Four fenders go on the flat front of a subsea vehicle's hull. When it noses up to a ledge about 200 mm high, they must touch first and spare the laser scanner.

Datum: front face of the bow plate (20 mm welded aluminium), centreline, underside of the vehicle's feet.
- Fenders stand at 350 and 690 mm to each side.
- The scanner sits 85 to 315 mm to port, reaches 145 mm ahead and lies between 54 and 179 mm up.
- The hull's floor is at 70 mm. The manipulators' bases start at 200 mm, so stay below that.

Worst case, one fender takes the full forward thrust of 3.4 kN on its tip, straight aft. Sea water for months. Eight a year.

The tip has to stand ahead of the scanner's 145 mm, so the knee reaches 180 mm, which leaves 35 mm in hand. Its nose lies 172 to 192 mm above the feet, clear under the manipulators.

It is a single profile, laser cut from 10 mm 5052-H32 and welded to the bow plate. The plate stands on edge, fore and aft, so the push runs along it. Depth grows from 20 mm at the tip to 122 mm at the weld, and a 60 mm radius blends the arm into the root.

The neck behind the tip is about 28 mm deep. There 3.4 kN gives 12 MPa of compression and, if it lands on the tip's upper edge, some 23 MPa of bending. That's far below the 193 MPa yield. Sideways the plate is much weaker, and a hard scrape would bend it. The tip's corners have a 5 mm radius, so they don't snag a rope.

CAD program (build123d, mm):

```python
"""Bow knee, drawn lying on its side: x runs ahead from the bow plate's front face, y runs up from the hull's floor, 70 mm above the feet,
and z (UP in this program) runs through its thickness, to starboard on the vehicle."""

from math import radians, sin, tan
from build123d import *

PLATE = 10
UP, DOWN, AFT, FORE, PORT, STARBOARD = (Vector(v) for v in ((0, 0, 1), (0, 0, -1), (1, 0, 0), (-1, 0, 0), (0, -1, 0), (0, 1, 0)))


def outline(corners, radius=0):
    """A face through corners (x, y) or (x, y, radius); a radius given for all rounds the others."""
    points, edges, ends = [Vector(c[0], c[1]) for c in corners], [], []
    for k, p in enumerate(points):
        a, b = (points[k - 1] - p).normalized(), (points[(k + 1) % len(points)] - p).normalized()
        r, half = corners[k][2] if len(corners[k]) > 2 else radius, radians(a.get_angle(b)) / 2
        r = r if half < 1.569 else 0
        ends.append((p + a * r / tan(half), p + (a + b).normalized() * r * (1 / sin(half) - 1) if r else p, p + b * r / tan(half)))
    for k, (start, mid, end) in enumerate(ends):
        if (end - start).length > 1e-6:
            edges.append(Edge.make_three_point_arc(start, mid, end))
        if (ends[(k + 1) % len(ends)][0] - end).length > 1e-6:
            edges.append(Edge.make_line(end, ends[(k + 1) % len(ends)][0]))
    face = Face(Wire(edges))
    return face if face.normal_at().Z > 0 else -face


def plate(face, thickness, *openings):
    extrude(face.cut(*openings) if openings else face, thickness, UP)


with BuildPart() as part:
    plate(outline([(0, 0), (25, 0), (65, 90, 60), (180, 102, 5), (180, 122, 5), (0, 122)]), PLATE)

result = part.part
```
